Between the legs of a mower's handle this panel carries the start button and a battery box, and 50,000 are needed a year for rain, sun and vibration. From its centre, on the plane of the legs' centre lines, the legs are 22 mm tubes at y ±212 mm, with 4.8 mm tapping screws coming up through them at x ±90; a cable anchor takes up the left tube from x −52 to 52. The battery box, 0.4 kg when full, is screwed on from below at x ±16, y ±52 on a face at z −8, and the button's switch snaps into a 19 mm hole in a 2.5 mm wall and needs 30 mm below it.

The panel bridges 424 mm between two tubes, so it needs depth. I mould it in PP as an open shell with 2.5 mm walls, and a ridge runs across it, 44 mm high from rim to crest.

Towards each leg the ridge forks into two arms that sit astride the tube at the screws. The 152 mm between the arms leaves the cable anchor free. Bosses above the tubes take the screws, so no head shows on top.

A lower, flat field at z 4 lies in front of the ridge and behind it. The button's hole, 19.2 mm wide, lies there, 62 mm to the right of the middle and 62 mm towards the user, clear of the battery box's screws. Four more bosses end at z −8 for that box, and two ribs stiffen the shell between them.

The slots for the tubes are open downward and slightly flared, so the mould needs no slides.

The model, in FreeCAD:

```python
"""Control panel."""

from math import radians, tan

import FreeCAD as App
import Part
from FreeCAD import Vector


def both(half):
    """An outline, from its half on one side of the x axis."""
    return [*half, *((x, -y, *rest) for x, y, *rest in reversed(half) if y)]


SIDES = -1, 1
SIDE, FRONT = App.Rotation(Vector(1, 0, 0), 90), App.Rotation(Vector(1, 0, 1), 180)
WALL = 2.5
PLAY = 0.2
PILOT = 3.8
BOSS_D = 10
TUBE_D = 22
UPPER_Y = 212
PANEL_RIM = -8
PANEL_TOP = 4
PANEL_FEET = (-90, 90)
BUTTON_AT, BUTTON_D = (62, 62), 19
BATTERY_SCREWS = both([(-16, 52), (16, 52)])


def sketch(corners, inset=0, z=0):
    """A wire at height z through corners (x, y) or (x, y, radius), moved in by inset."""
    points = [Vector(c[0], c[1], z) for c in corners]
    previous = points[-1:] + points[:-1]
    following = points[1:] + points[:1]
    area = sum(a.x * b.y - b.x * a.y for a, b in zip(points, following))
    axis = Vector(0, 0, 1 if area > 0 else -1)

    # Each corner becomes one point, or the three points of an arc
    spans = []
    for (_, _, *radius), a, b, c in zip(corners, previous, points, following):
        # Inward normals of the sides before and after the corner
        before = axis.cross(b - a).normalize()
        after = axis.cross(c - b).normalize()
        across = (before + after) * (1 / (1 + before.dot(after)))
        if radius:
            bend = radius[0] if before.dot(c - b) > 0 else -radius[0]
            centre = b + across * bend
            middle = (before + after).normalize()
            spans.append([centre - n * (bend - inset) for n in (before, middle, after)])
        else:
            spans.append([b + across * inset])

    edges = []
    for span, after in zip(spans, spans[1:] + spans[:1]):
        if len(span) == 3:
            edges.append(Part.Arc(*span).toShape())
        edges.append(Part.LineSegment(span[-1], after[0]).toShape())
    return Part.Wire(edges)


def prism(wire, reach, plane):
    """A sketch extruded to reach on both sides of a plane."""
    solid = Part.Face(wire).extrude(Vector(0, 0, 2 * reach))
    solid.Placement = App.Placement(plane.multVec(Vector(0, 0, -reach)), plane)
    return solid


def tapered(corners, inset, top, taper):
    """A solid from the rim up to top, its sides leaning in by taper degrees."""
    lean = (top - PANEL_RIM) * tan(radians(taper))
    wires = [sketch(corners, inset, PANEL_RIM), sketch(corners, inset + lean, top)]
    return Part.makeLoft(wires, True, True)


def bosses(centres, tip, form):
    """Screw bosses that rise from tip to the skin of a form."""
    posts = []
    for x, y in centres:
        at = Vector(x, y, tip)
        post = Part.makeCone(BOSS_D / 2, BOSS_D / 2 + 50 * tan(radians(0.6)), 50, at)
        pilot = Part.makeCone(
            (PILOT + 0.3) / 2, (PILOT + 0.3) / 2 - 50 * tan(radians(0.55)), 50, at
        )
        posts.append(post.cut(pilot))
    return Part.makeCompound(posts).common(form(t=1))


def panel_form(t=0):
    ridge = [(44, 86, 9), (104, 141, 9), (104, 229, 9), (76, 229, 9), (76, 170, 9), (24, 130, 9)]
    outline = both([*ridge, *((-x, *rest) for x, *rest in reversed(ridge))])
    front = both([(-30, 240), (25, 240), (25, 172, 10), (36, 124, 10)])
    side = [(-120, -30), (-120, 27), (-48, 27), (-20, 37), (20, 37), (48, 27), (120, 27), (120, -30)]
    plate = both([(84, 135), (0, 162, 150), (-84, 135)])
    return (
        tapered(outline, t, 40, 6)
        .common(prism(sketch(front, t), 120, FRONT))
        .common(prism(sketch(side, t), 240, SIDE))
        .fuse(tapered(plate, t, PANEL_TOP - t, 6))
    )


# The skin, one wall thick
panel = panel_form().cut(panel_form(t=WALL))
panel = panel.fuse(bosses(both([(s, UPPER_Y) for s in PANEL_FEET]), 8, panel_form))
panel = panel.fuse(bosses(BATTERY_SCREWS, PANEL_RIM, panel_form))

# Seats for the tubes, round above and flared towards the rim
flare = 10 * tan(radians(2))
for s in SIDES:
    y = s * UPPER_Y
    start, end = Vector(-120, y - TUBE_D / 2, 0), Vector(-120, y + TUBE_D / 2, 0)
    arc = Part.Arc(start, Vector(-120, y, TUBE_D / 2), end).toShape()
    flanks = Part.makePolygon([
        end,
        Vector(-120, y + TUBE_D / 2 + flare, -10),
        Vector(-120, y - TUBE_D / 2 - flare, -10),
        start,
    ])
    seat = Part.Face(Part.Wire([arc, *flanks.Edges]))
    panel = panel.cut(seat.extrude(Vector(240, 0, 0)))

# Ribs, thinner towards the rim
for s in SIDES:
    y = s * 25
    rib = [(-22, y - 0.7), (22, y - 0.7), (22, y + 0.7), (-22, y + 0.7)]
    panel = panel.fuse(tapered(rib, 0, 34, -0.6))

panel = panel.cut(Part.makeCylinder((BUTTON_D + PLAY) / 2, PANEL_TOP, Vector(*BUTTON_AT, 0)))

result = panel.removeSplitter()
Part.show(result)
```
